One side of a robot's wrist holds a small toothed belt that must run dry and clean. The part closes that side. The origin is the tilt axis on the side's outer face; X runs rearward.

- Side: a disc of 56 mm radius that blends into an arm ±40 mm wide, ending at X = 116.8 mm.
- Belt opening: wraps a 44 mm radius at X = 0 and a 21 mm radius at X = 86 mm.
- Pulleys and belt stand up to 4.1 mm out of the face.
- M3 threads, 7 mm deep: at 50 mm radius at 72°, 145°, 215° and 288°, and at (74, ±33) and (109, ±19) mm.
- A flange surrounds the arm from X = 106 mm, with a slot 80.4 mm wide; the forearm begins at X = 117 mm.
- The torch works close by, so stay within 8 mm of the face.
- Spatter, dust, occasional knocks. 250 a year.

Spatter and knocks rule out a thin plastic shell, and 250 a year would hardly repay a die. The cover is therefore milled from aluminium plate in two set-ups, one for each face.

It repeats the outline of the side below, so it also passes the flange's slot with 0.2 mm at each edge. The plate is 6.5 mm thick. A pocket 4.5 mm deep, shaped like the belt opening, clears the pulleys by 0.4 mm and leaves a 2 mm roof. Round the pocket the full thickness remains as a flat rim that closes on the side's face.

Eight countersunk M3 hold it down, and their heads lie flush so that nothing catches. The outer edge is rounded by 3 mm.

The model, in FreeCAD:

```python
"""Belt cover."""

import math

import FreeCAD as App
import Part
from FreeCAD import Vector

CLEARANCE = {3: 3.4, 4: 4.5, 5: 5.5, 6: 6.6, 8: 9, 10: 11, 12: 13.5, 16: 18}
WRIST_R = 56
FORK_ARM = 40
CHEEK_FACE = 53.5
CHEEK_END = 116.8
CHEEK_COVER = {"high": 6.5, "edge": 3}
CROSS_X = 86
BELT_ROOF = 58


def polar(radius, angle, u=0, v=0):
    return u + radius * math.cos(math.radians(angle)), v + radius * math.sin(math.radians(angle))


def around(d, angles):
    """Points on a bolt circle at the angles given."""
    return [polar(d / 2, a) for a in angles]


def band(circles, z=0):
    """The outline that wraps circles (u, v, radius) anticlockwise; a negative radius rounds an inside corner."""
    pairs = list(zip(circles, [*circles[1:], circles[0]]))
    normals = [math.degrees(math.atan2(b[1] - a[1], b[0] - a[0]) - math.acos((a[2] - b[2]) / math.dist(a[:2], b[:2]))) for a, b in pairs]
    edges = []
    for k, ((u, v, r), b) in enumerate(pairs):
        start, end = normals[k - 1], normals[k]
        turn = (end - start) % 360 if r > 0 else -((start - end) % 360)
        first, middle, last = (Vector(*polar(r, start + turn * f, u, v), z) for f in (0, 0.5, 1))
        edges.append(Part.Arc(first, middle, last).toShape())
        edges.append(Part.LineSegment(last, Vector(*polar(b[2], end, *b[:2]), z)).toShape())
    return Part.Wire(edges)


def patch(circles, z=0):
    return Part.Face(band(circles, z))


def sunk(points, size, thick):
    """Holes for ISO 10642 screws in the top of a plate."""
    d, countersink = CLEARANCE[size], 2.24 * size
    deep = (countersink - d) / 2
    tools = []
    for x, y in points:
        drill = Part.makeCylinder(d / 2, thick - deep + 1, Vector(x, y, -1))
        head = Part.makeCone(d / 2, countersink / 2, deep, Vector(x, y, thick - deep))
        tools.append(drill.fuse(head))
    return tools


BELT_ROOM = [(0, 0, 44), (CROSS_X, 0, 21)]
BELT_COVER_SCREWS = [*around(100, (72, 145, 215, 288)), *((x, k * v) for x, v in ((74, 33), (109, 19)) for k in (-1, 1))]


def cheek_outline(rear=CHEEK_END):
    blend, corner = 12, 4.5
    x = math.sqrt((WRIST_R + blend) ** 2 - (FORK_ARM + blend) ** 2) + 0.2
    return [(0, 0, WRIST_R), (x, -FORK_ARM - blend, -blend), (rear - corner, corner - FORK_ARM, corner), (rear - corner, FORK_ARM - corner, corner), (x, FORK_ARM + blend, -blend)]


high = CHEEK_COVER["high"]
cover = patch(cheek_outline()).extrude(Vector(0, 0, high))
top_edges = [e for e in cover.Edges if e.CenterOfMass.z > high - 0.01]
cover = cover.makeFillet(CHEEK_COVER["edge"], top_edges)

pocket = patch(BELT_ROOM, -0.1).extrude(Vector(0, 0, BELT_ROOF - CHEEK_FACE + 0.1))
cover = cover.cut(pocket)
for hole in sunk(BELT_COVER_SCREWS, 3, high):
    cover = cover.cut(hole)

result = cover
Part.show(result)
```
